One leg of a robot arm is cut through, and its two halves need a hinge without play. Datum: the hinge line, which is vertical; x runs across it, y along it.

The halves leave 3 mm free between their clamping faces. The leg rises 0.435 mm per mm of x. Each half has a flat seat reaching 12.8 mm from the hinge line, centred on the leg, 17.5 mm high. About each seat's middle, at x = ±7, are two M2 screws and two 2.5 mm dowels on a 5 x 8 mm rectangle that follows the slope, in opposite corners: the screws in the lower corner toward -x and the upper one toward +x, the dowels in the other two. The dowels are fixed in the halves, and this part alone must set the halves' positions.

The leg passes 90 N of pull or push. The hinge bends less than 1° in work, and stops limit it to 2.9° each way. Five a year.

A flat spring clamped at both ends has no play and no friction, which a pin can't offer at this size. It is laser-cut from 301 spring steel, 0.3 mm thick.

The thickness follows from the 3 mm of free length. At the 2.9° stop (0.05 rad) the stress is 195,000 x 0.3 x 0.05 / (2 x 3) = 490 MPa, about half of yield. A blade of 0.6 mm would reach 980, with no reserve left.

Pull along the leg adds little. Square to the slope the blade is 13.8 mm wide, so 90 / (13.8 x 0.3) = 22 MPa. In compression, 3 mm is too short to buckle.

The outline is a parallelogram, 25 mm long and 15 mm high, that follows the leg while its ends stay parallel to the hinge line. The clamping edges are parallel to that line too, 3 mm apart at every height, so the blade bends evenly over its height. The dowel holes are reamed to 2.5 mm in a jig, because they place the arm's halves. The screw holes are 2.4 mm and only let the screws pass.

The model, in build123d:

```python
"""Upper blade."""

from build123d import *

CLEARANCE = {2: 2.4, 2.5: 2.9, 3: 3.4, 4: 4.5, 5: 5.5, 6: 6.6, 8: 9, 10: 11}  # ISO 273 medium
UPPER_LEG = (80, 0.435, 17.5)
BLADE_GAP = 3
BLADE_T = 0.3
BLADE_W = 15
STRIP_L = 11
STRIP_SCREWS, STRIP_DOWELS, STRIP_DOWEL_D = [(-2.5, -4), (2.5, 4)], [(-2.5, 4), (2.5, -4)], 2.5
Z = Vector(0, 0, 1)
DOWN = (Align.CENTER, Align.CENTER, Align.MAX)


def facing(point, out, right=None):
    """A place whose z points the way out."""
    return Plane(origin=Vector(point), z_dir=Vector(out), x_dir=right and Vector(right)).location


def level(points, z):
    return [(x, y, z) for x, y in points]


def drill(points, out, d, depth):
    with Locations(*[facing(p, out) for p in points]):
        Cylinder(d / 2, depth, align=DOWN, mode=Mode.SUBTRACT)


def outline(corners, plane=Plane.XY):
    """A sketch through corners (x, y) or (x, y, radius)."""
    with BuildSketch(plane) as sketch:
        with BuildLine():
            Polyline(*[c[:2] for c in corners], close=True)
        make_face()
        for x, y, radius in (c for c in corners if len(c) > 2):
            fillet(sketch.vertices().sort_by_distance((x, y, 0))[0], radius)
    return sketch.sketch


def square(w, h):
    return [(-w / 2, -h / 2), (w / 2, -h / 2), (w / 2, h / 2), (-w / 2, h / 2)]


def strip_holes(holes, leg, middle=(0, 0)):
    return [(middle[0] + x, middle[1] + y + leg[1] * x) for x, y in holes]


def slanted_strip(leg, length, lip=()):
    corners = [(x, y + leg[1] * x, 1) for x, y in square(length, BLADE_W)]
    return outline([*corners[:2], *lip, *corners[2:]])


leg = UPPER_LEG

with BuildPart() as sheet:
    extrude(slanted_strip(leg, BLADE_GAP + 2 * STRIP_L), BLADE_T)
    for x in (-(BLADE_GAP + STRIP_L) / 2, (BLADE_GAP + STRIP_L) / 2):
        drill(level(strip_holes(STRIP_SCREWS, leg, (x, leg[1] * x)), BLADE_T), Z, CLEARANCE[2], BLADE_T)
        drill(level(strip_holes(STRIP_DOWELS, leg, (x, leg[1] * x)), BLADE_T), Z, STRIP_DOWEL_D, BLADE_T)

result = sheet.part
```
